On the nose of a robotic mower, two charging strips must be held down and covered, with their outer 15 mm left bare for the dock. Datum: the flat top of the nose on the centre line, midway along the strips; y rearward, z up.

The strips lie on the flat, which is 71 wide at the datum, so the outer 12 mm of each stands free beyond its edge. From about y 24 back the shell rises above the flat, which runs on in a pocket 65 to 67 wide and ends at y 46.4. Each strip is 0.8 thick, runs from x 4 to 48 on its side, and is 42 long. Strips and shell roof (3.4 thick) have 8 mm holes at x ±18, y 0. Below the roof lies a holder whose rim touches the roof and whose floor is 2.2 lower. Two 3.5 screws come up through that floor.

The front of the nose starts at y −33 and leans forward 24 mm for every 101 down. It rubs on the dock's mouth, so cover its middle 40 mm for at least 60 mm down. Expect sun, rain and daily docking. We need 40,000 a year.

One ASA moulding does both jobs: a cap over the strips and a plate down the front. ASA stands the sun.

The cap's rim follows the flat. It has a slot 0.7 high and 42.6 long on each side for the strips, so that the cap presses on the strips before its rim meets the flat. A slot as high as a strip is thick wouldn't surely grip them: 0.05 too high over a strip 0.04 too thin, it would leave 0.09 of play. The slot is 0.1 lower than that, which leaves 0.01 of squeeze even then. The rest of the rim stands about 0.1 clear of the flat. At the strips the cap is about 61 wide, which leaves 17 mm of each strip bare.

Two 7 mm bosses pass through the 8 mm holes and end 2 mm below the roof, less the 0.1 by which the strips hold the cap up. That is 0.3 short of the holder's floor, so the screws draw the holder's rim against the roof and clamp the whole stack. No screw shows from above.

The front plate is 48 wide, reaches 69 down and is about 2 thick. It follows the lean of the nose with a gap of 0.15. Two shallow grooves carry its edges on over the cap.

The part in FreeCAD (millimetres):

```python
"""Nose piece. The brief's datum lies at (0, -483, 190.8) here; the axes point the same way."""

import FreeCAD as App
import Part
from FreeCAD import Vector
from math import cos, radians, tan

SIDES = (1, -1)
WALL = 3.4
MID = (3.5, 2.8, 3.9, 7.4)
NOSE_Z, NOSE_FOOT_Z = 191, 90
NOSE_TOP = [(0, -516, 0), (32, -516, 7), (41, -432, 4), (0, -432, 0)]
NOSE_FOOT = [(0, -540, 0), (37, -540, 16), (125, -432, 4), (0, -432, 0)]
NOSE_CAP, NOSE_CAP_TOP = [(0, -518), (29, -518, 4), (33, -437, 4), (0, -437)], (197, 203)
NOSE_PLATE = (24, 122)  # its half width and its lowest point
NOSE_GROOVE = (2.4, 0.6)  # wide and deep: the plate's edges run on over the top
CONTACT_Y = -483
CONTACT_LONG = 42
CONTACT_T = 0.8
CONTACT_GRIP = 0.1  # the slots are lower by this than a strip is thick, so the cap presses on the strips
CONTACT_SCREW_X = 18


def both(half):
    """A closed outline from its +x half, which starts and ends on the centre line."""
    side = [p for p in half if p[0]]
    return side + [(-p[0], *p[1:]) for p in reversed(side)]


def rect(x0, x1, y0, y1):
    return [(x0, y0), (x1, y0), (x1, y1), (x0, y1)]


def outline(points, inset=0.0, z=0.0):
    """A closed wire through counterclockwise corners (x, y, radius), moved inward by inset."""
    corners = [Vector(p[0], p[1], z) for p in points]
    ways = [(b - a).normalize() for a, b in zip(corners, corners[1:] + corners[:1])]
    bends = []
    for k, (corner, point) in enumerate(zip(corners, points)):
        u, v = ways[k - 1], ways[k]
        turn = u.getAngle(v)
        corner = corner + Vector(0, 0, 1).cross(u + v).normalize() * (inset / cos(turn / 2))
        if len(point) > 2 and point[2]:
            r = point[2] - inset
            reach = r * tan(turn / 2)
            middle = corner + (v - u).normalize() * (r / cos(turn / 2) - r)
            bends.append((corner - u * reach, middle, corner + v * reach))
        else:
            bends.append((corner,))
    edges = []
    for bend, after in zip(bends, bends[1:] + bends[:1]):
        if len(bend) == 3:
            edges.append(Part.Arc(*bend).toShape())
        edges.append(Part.LineSegment(bend[-1], after[0]).toShape())
    return Part.Wire(edges)


def lean(height, draft):
    return abs(height) * tan(radians(draft))


def prism(points, z0, z1, inset=0.0, draft=0.0):
    """The outline at z0, raised to z1; it narrows toward z1 by the draft."""
    foot = outline(points, inset, z0)
    if draft:
        return Part.makeLoft([foot, outline(points, inset + lean(z1 - z0, draft), z1)], True, True)
    return Part.Face(foot).extrude(Vector(0, 0, z1 - z0))


def side_prism(points, wide):
    """A side outline of points (y, z), from x = -wide to x = wide."""
    corners = [Vector(-wide, y, z) for y, z in points]
    return Part.Face(Part.makePolygon(corners + corners[:1])).extrude(Vector(2 * wide, 0, 0))


def peg(x, y, z0, z1, d, draft):
    """A round boss or core pin, d across at z0; it narrows toward z1 by the draft."""
    return Part.makeCone(d / 2, d / 2 - lean(z1 - z0, draft), z1 - z0, Vector(x, y, z0))


def pilot(x, y, z0, z1, screw):
    """The cored hole of a thread-forming screw, from its mouth z0."""
    return peg(x, y, z0, z1, screw[1], 0.55)


def under(line, low, wide=400):
    """All that lies between a side line and the level low."""
    return side_prism([*line, (line[-1][0], low), (line[0][0], low)], wide)


NOSE_SEAT = NOSE_Z - 0.2
HOLDER_Z = NOSE_SEAT - WALL


def face_y(z):
    """Where the front of the nose lies at z."""
    foot_y, top_y = NOSE_FOOT[0][1], NOSE_TOP[0][1]
    return foot_y + (top_y - foot_y) * (z - NOSE_FOOT_Z) / (NOSE_Z - NOSE_FOOT_Z)


def make_nose_piece():
    y0, y1 = NOSE_CAP[0][1], NOSE_CAP[-1][1]
    low, foot = NOSE_PLATE

    def top(inset):
        return under([(y0 - 9, NOSE_CAP_TOP[0] - 0.7 - inset), (y1 + 9, NOSE_CAP_TOP[1] + 0.7 - inset)], 150)

    part = prism(both(NOSE_CAP), NOSE_SEAT, 210, draft=3).common(top(0)).Solids[0]
    part = part.makeFillet(2.5, [e for e in part.Edges if e.BoundBox.ZMin > NOSE_Z + 2])
    room = prism(both(NOSE_CAP), NOSE_SEAT, 210, 2.4, draft=3).common(top(2.2)).Solids[0]

    slot_z = 180
    part = part.cut(Part.makeBox(
        120, CONTACT_LONG + 0.6, NOSE_SEAT + CONTACT_T - CONTACT_GRIP - slot_z,
        Vector(-60, CONTACT_Y - CONTACT_LONG / 2 - 0.3, slot_z)))

    plate = side_prism([
        (face_y(foot - 2) - 0.15, foot - 2),
        (face_y(NOSE_Z + 3) - 0.15, NOSE_Z + 3),
        (face_y(NOSE_Z + 2) - 2.3, NOSE_Z + 2),
        (face_y(foot - 2) - 2.3, foot - 2),
    ], 40)
    front = prism([(-low, foot, 6), (low, foot, 6), (low + 0.8, NOSE_Z + 9), (-low - 0.8, NOSE_Z + 9)], 480, 560)
    front = front.rotated(Vector(0, 0, 0), Vector(1, 0, 0), 90)
    part = part.fuse(plate.common(front).Solids[0])
    part = part.cut(room)

    groove = prism(rect(low, low + NOSE_GROOVE[0], y0 - 5, y1 + 5), NOSE_Z + 2, 210, draft=-1)
    groove = groove.cut(top(NOSE_GROOVE[1])).Solids[0]
    part = part.cut([groove, groove.mirror(Vector(0, 0, 0), Vector(1, 0, 0))])

    screws = [(s * CONTACT_SCREW_X, CONTACT_Y) for s in SIDES]
    part = part.fuse([peg(x, y, HOLDER_Z - 2, NOSE_Z + 7.4, MID[3] - 0.4, -0.7) for x, y in screws])
    part = part.cut([pilot(x, y, HOLDER_Z - 2, NOSE_Z + 6, MID) for x, y in screws])
    return part.Solids[0]


result = make_nose_piece()
Part.show(result)
```
